Two copper busbars of opposite poles, 300 V apart, meet end to end over a fuel cell pack, and a support has to hold them up off the film on the cells, keep them in place and part them. From the point midway between the poles, on that film, the bars are 50 mm wide and 3.04 thick, with undersides 6.78 mm up; they end 19 mm either side and are bare out to 70 mm. Terminal bars 32 mm wide cross on top at ±32 mm, each on two M6 screws 26 mm apart across the busbar, whose heads reach 22.1 mm up, whose tips come down to 2.1 mm and whose nuts, 11 mm wide, hang to 2.8 mm; the bars are laid in from above, the lid's film is 33 mm up, the place is dry at about 80 °C, and 1,000 are needed a year.

Support, clips and barrier in one insulating piece make this an injection moulding, in flame-retardant polycarbonate because it lies between live bars.

A 1.8 mm floor, 136 x 60, rests on the film. On it stands a frame of 1.2 mm ribs whose tops carry the busbars at 6.78 mm. The cross ribs are 21 mm apart, so the hanging nuts fit between them. The screw tips would clear the floor by only 0.3 mm, so a dimple 0.7 deep lies under each.

Four latches at ±57 mm, clear of the terminal bars, hook about 0.5 mm over the busbars' edges. An arm 1.3 thick and 8.2 long strains by 1.5 x 1.3 x 0.5 / 8.2² = 1.5% as a bar snaps in, which polycarbonate stands. Windows in the floor let the tool form the hooks without slides.

The barrier between the poles rises to 25.8 mm, 3.7 above the screw heads, and is 56.4 wide, so it stands out past both edges of the bars.

CAD program (CadQuery, mm):

```python
"""Busbar carrier. Both busbars lie on its ribs and snap under its hooks; a barrier stands between the poles. It is drawn upside down: z = 0 is the ribbed face of its floor, 1.8 mm above the film, and ribs, arms and barrier go down from there."""

import math
import cadquery as cq

END_T = 22
CASE_L = 540
CASE_X0, CASE_X1 = END_T, END_T + CASE_L
MID_X = (CASE_X0 + CASE_X1) / 2
CELL_H = 150
PACK_Z = 99
HEADER_R = 3
TONGUE_BARB = 0.6
MOULD_DRAFT = 0.5
MOULD_R = 0.6
COLLECTOR_T = 2.28
WRAP_T = 0.5
BUS_W = 50
BUS_T = 3.04
TAB_Z = 179
BUS_Z = TAB_Z + COLLECTOR_T
LAP_PITCH = 26
POLE_X = (MID_X - 32, MID_X + 32)  # minus, plus
CARRIER_L, CARRIER_W, CARRIER_WALL, CARRIER_RIB, CARRIER_PLAY = 136, 60, 1.8, 1.2, 0.2
CARRIER_H = BUS_Z - PACK_Z - CELL_H / 2 - WRAP_T
CARRIER_BAYS, CARRIER_PITCH, CARRIER_SPAN, CARRIER_LATCH_X, CARRIER_BARRIER_H = 6, 21, 42, 57, 24
CARRIER_DIMPLE_D, CARRIER_DIMPLE = 10, 0.7  # under the tips of the terminal screws
LATCH_W, LATCH_T, LATCH_LEAD, LATCH_WINDOW = 13, 1.3, 2.2, 1.8
SHUT_OFF = 3  # degrees; a latch narrows so toward its hook, since the mould's halves shut on each other along its edges


def roots(part, z):
    """The edges along which ribs and bosses stand on a floor at z."""
    x, y = CARRIER_L / 2 - 1, CARRIER_W / 2 - 1
    return part.edges(cq.selectors.BoxSelector((-x, -y, z - 0.1), (x, y, z + 0.1), boundingbox=True))


def latch(reach):
    """An arm that hangs from z = 0, with a hook on its -y side so far down."""
    lean, back = (-depth * math.tan(math.radians(MOULD_DRAFT)) for depth in (reach, reach + LATCH_LEAD))
    hook = [(lean, 0), (lean - TONGUE_BARB, 0), (lean - TONGUE_BARB, -0.5), (LATCH_T / 4, -LATCH_LEAD), (LATCH_T + back, -LATCH_LEAD)]
    sides = cq.Workplane("XY").rect(LATCH_W, LATCH_W).extrude(-reach - 2 * LATCH_LEAD, taper=SHUT_OFF)
    return (
        cq.Workplane("YZ")
        .polyline([(LATCH_T, 0), (0, 0)] + [(y, z - reach) for y, z in hook])
        .close()
        .extrude(LATCH_W, both=True)
        .intersect(sides)
    )


def carrier_latch_places():
    """On the floor of the busbar carrier, each with its y pointing outward."""
    return [
        cq.Location(cq.Vector(k * CARRIER_LATCH_X, s * (BUS_W / 2 + CARRIER_PLAY), 0), cq.Vector(0, 0, 1), 90 - 90 * s)
        for k in (-1, 1)
        for s in (-1, 1)
    ]


def rounded(length, width, radius):
    """A rectangle with rounded corners."""
    return cq.Sketch().rect(length, width).vertices().fillet(radius)


rib_h = CARRIER_H - CARRIER_WALL
plate = cq.Workplane("XY").placeSketch(rounded(CARRIER_L, CARRIER_W, HEADER_R)).extrude(CARRIER_WALL)
ribs = (
    cq.Workplane("XY")
    .placeSketch(rounded(CARRIER_BAYS * CARRIER_PITCH + CARRIER_RIB, CARRIER_SPAN + CARRIER_RIB, 2 * CARRIER_RIB))
    .extrude(-rib_h, taper=MOULD_DRAFT)
)
bays = (
    cq.Sketch()
    .rarray(CARRIER_PITCH, 1, CARRIER_BAYS, 1)
    .rect(CARRIER_PITCH - CARRIER_RIB, CARRIER_SPAN - CARRIER_RIB)
    .reset()
    .vertices()
    .fillet(CARRIER_RIB)
)
pockets = cq.Workplane("XY", origin=(0, 0, -rib_h)).placeSketch(bays).extrude(rib_h, taper=MOULD_DRAFT)
barrier = (
    cq.Workplane("XY")
    .slot2D(CARRIER_W - 2 * CARRIER_WALL, CARRIER_WALL, 90)
    .extrude(-CARRIER_BARRIER_H, taper=MOULD_DRAFT)
)
carrier = plate.union(ribs).cut(pockets).union(barrier)
carrier = roots(carrier, 0).fillet(MOULD_R)

dimple = cq.Solid.makeCone(CARRIER_DIMPLE_D / 2, CARRIER_DIMPLE_D / 2 - 2 * CARRIER_DIMPLE, CARRIER_DIMPLE)
carrier = carrier.cut(
    cq.Workplane("XY")
    .rarray(POLE_X[1] - POLE_X[0], LAP_PITCH, 2, 2)
    .eachpoint(lambda loc: dimple.moved(loc))
)

arm = latch(rib_h + BUS_T + CARRIER_PLAY)
window = (
    cq.Workplane("XY")
    .box(LATCH_W, LATCH_WINDOW, CARRIER_WALL, centered=(True, False, False))
    .translate((0, -LATCH_WINDOW, 0))
)
for place in carrier_latch_places():
    carrier = carrier.union(cq.Workplane(obj=arm.val().moved(place)))
    carrier = carrier.cut(cq.Workplane(obj=window.val().moved(place)))

result = carrier
```
